A thin link swings inside a slot on a 3 x 10 x 4 mm ball bearing. This spacer fills the gap between the slot's wall and the bearing's inner ring, so that a pin can clamp the ring.

From the wall: the link's face starts at 0.25 mm and the bearing's face lies at 1.5 mm. Between the two, the link has a 7 mm hole in front of the bearing. The inner ring is about 5.2 mm across; nothing may rub on the outer ring.

The pin has a 2.98 mm journal with a 0.3 mm bevel at its tip. It comes through the bearing first, then the spacer, then the wall. Nobody can hold the spacer once the link is in the slot. The link carries about 12 N, along its length. Two a tester makes 600 a year.

The spacer is only 1.5 mm long, and the difficulty is keeping it in place until the pin arrives. I let the link carry it. A collar 6.6 mm across and 1 mm long sits in the link's 7 mm hole with 0.2 mm of play all round. The 3.1 mm bore is then never further off centre than the pin's bevel can correct.

The other 0.5 mm is a nose 5 mm across. It touches the inner ring alone, and holds the collar clear of the outer one.

The force along the link passes through the bearing and the pin, so the spacer only feels the pin's clamping. Brass C360 is ample. It suits a part this small, since nose, collar and bore are turned in one holding and the piece is simply parted off. A short tumble takes off the burrs, which could otherwise hold the ring off square.

CAD program (CadQuery, mm):

```python
"""Link spacer. Origin on the slot's wall. The collar rides in the link's relief until the pin takes over."""

import cadquery as cq

BEARING_623 = (3, 10, 4)  # in the link
LINK_SLOT_W = 7
PIVOT_RELIEF_D = 7  # in the link, clear of the inner ring
SPACER_D, SPACER_BORE, SPACER_NOSE = 5, 3.1, 0.5  # only the nose touches a bearing, on its inner ring
SPACER_PLAY = 0.4  # a spacer's collar is so much under its bore, and keeps it where the journal's tip finds it

collar, length = PIVOT_RELIEF_D - SPACER_PLAY, (LINK_SLOT_W - BEARING_623[2]) / 2
spacer = (
    cq.Workplane("XY")
    .circle(collar / 2)
    .circle(SPACER_BORE / 2)
    .extrude(length - SPACER_NOSE)
    .union(cq.Workplane("XY").circle(SPACER_D / 2).circle(SPACER_BORE / 2).extrude(length))
)

result = spacer
```
